The lower of two plates, 22 mm apart, that form the hub of a folding quadcopter. Positions are x, y in mm from the hub's centre, and each holds for all four signs.

- Four arms fold on bushes at (36, 36), 5.06 mm at their seat, which must sit tight. Each is clamped with 190 N between a 15 mm washer above and the bush's hexagon below, 7 mm across flats, and passes on 14 N of thrust acting 234 mm out.
- Spacers stand on this plate: 2.8 mm pins at (10, 68) and (61, 10), M2.5 screws at (22, 68) and (61, 42).
- Rail carriers hang below by M2.5 screws at (22, 68) and (38, 68).
- A circuit board stands on M2 screws at (21, 21).
- Leg pegs, 4 mm thick, float by 0.4 mm all round at (34, 58).
- Leads pass down near (±4, -2), (9, -40) and (40, 6), these three with the signs given.
- Bare contacts and aerials are close by.
- 2,000 a year, at low cost.

Everything that loads this plate does so at a hole, so it can stay flat. I rout it from 1.5 mm phenolic laminate, which needs no tool, insulates the board above it and lets radio through. Carbon would be stiffer, but costs much more and conducts.

The outline is an octagon of 136 x 144 mm, just large enough to surround the outer screws, with its corners cut off where nothing is fixed. The pivot holes are 5.0 mm, so the bushes press in by 0.06 mm. The bush's hexagon bears on 23 mm² round the hole, so 190 N is only 8 MPa. How far the plate gives under full thrust remains to be tested.

Screw holes are 2.7 and 2.2 mm, pin holes 3 mm, and the leg pegs get 4.8 mm so that the legs can float. Five windows save weight. The middle one, the front one and one at the side also let the leads down. Their corners have a 3 mm radius, which a router leaves without a second cutter.

The model, in build123d:

```python
"""Lower plate."""

from build123d import *

CLEAR = {1.6: 1.7, 2: 2.2, 2.5: 2.7, 3: 3.2}  # clearance holes, ISO 273 fine
PIVOT = 36  # the four fold axes stand at x, y = +-PIVOT
PLATE_T = 1.5
PLATE_CORNERS = [(68, 48), (46, 72)]
PLATE_CORNER_R, WINDOW_R = 6, 3
LOWER_WINDOWS = [(0, 0, 20, 22), (0, 42, 30, 28), (0, -42, 30, 28), (42, 0, 22, 40), (-42, 0, 22, 40)]  # x, y, width, length
END_SPACER_Y = 68
END_SCREW_X = 22
SIDE_SPACER_X = 61
SIDE_SCREW_Y = 42
SPACER_PIN_X = 10
SPACER_PIN_HOLE_D = 3
BUSH_HOLE_D = 5
RAIL_X = 30
RING_SCREW_X = END_SCREW_X - RAIL_X
LEG_Y = 58
LEG_PEG_X = 34
LEG_PEG_HOLE_D = 4.8
POWER_HOLES = 42


def four(x, y):
    """Four places, symmetric about both axes."""
    return [(x, y), (-x, y), (-x, -y), (x, -y)]


def both_sides(points):
    """An outline that is symmetric about x, from its upper half."""
    return [(x, -y) for x, y in points] + points[::-1]


def outline(points, radius=0):
    """A polygon, with its corners rounded."""
    area = sum(a[0] * b[1] - a[1] * b[0] for a, b in zip(points, points[1:] + points[:1]))
    with BuildSketch() as sketch:
        Polygon(*(points if area > 0 else points[::-1]), align=None)
        if radius:
            fillet(sketch.vertices(), radius)
    return sketch.sketch


RING_SCREWS = four(RAIL_X - RING_SCREW_X, END_SPACER_Y)
POWER_SCREWS = four(POWER_HOLES / 2, POWER_HOLES / 2)


def centre_plate(windows):
    """What the two plates share: outline, windows, and the holes for pivots and spacers."""
    with BuildSketch() as sketch:
        add(outline(both_sides([(-x, y) for x, y in PLATE_CORNERS] + PLATE_CORNERS[::-1]), PLATE_CORNER_R))
        for x, y, width, length in windows:
            with Locations((x, y)):
                RectangleRounded(width, length, WINDOW_R, mode=Mode.SUBTRACT)
        with Locations(*four(PIVOT, PIVOT)):
            Circle(BUSH_HOLE_D / 2, mode=Mode.SUBTRACT)
        with Locations(*four(SPACER_PIN_X, END_SPACER_Y), *four(SIDE_SPACER_X, SPACER_PIN_X)):
            Circle(SPACER_PIN_HOLE_D / 2, mode=Mode.SUBTRACT)
        with Locations(*four(END_SCREW_X, END_SPACER_Y), *four(SIDE_SPACER_X, SIDE_SCREW_Y)):
            Circle(CLEAR[2.5] / 2, mode=Mode.SUBTRACT)
    return sketch.sketch


with BuildPart() as plate:
    extrude(centre_plate(LOWER_WINDOWS), amount=PLATE_T)
    with Locations(*RING_SCREWS):
        Hole(CLEAR[2.5] / 2)
    with Locations(*POWER_SCREWS):
        Hole(CLEAR[2] / 2)
    with Locations(*four(LEG_PEG_X, LEG_Y)):
        Hole(LEG_PEG_HOLE_D / 2)

result = plate.part
```
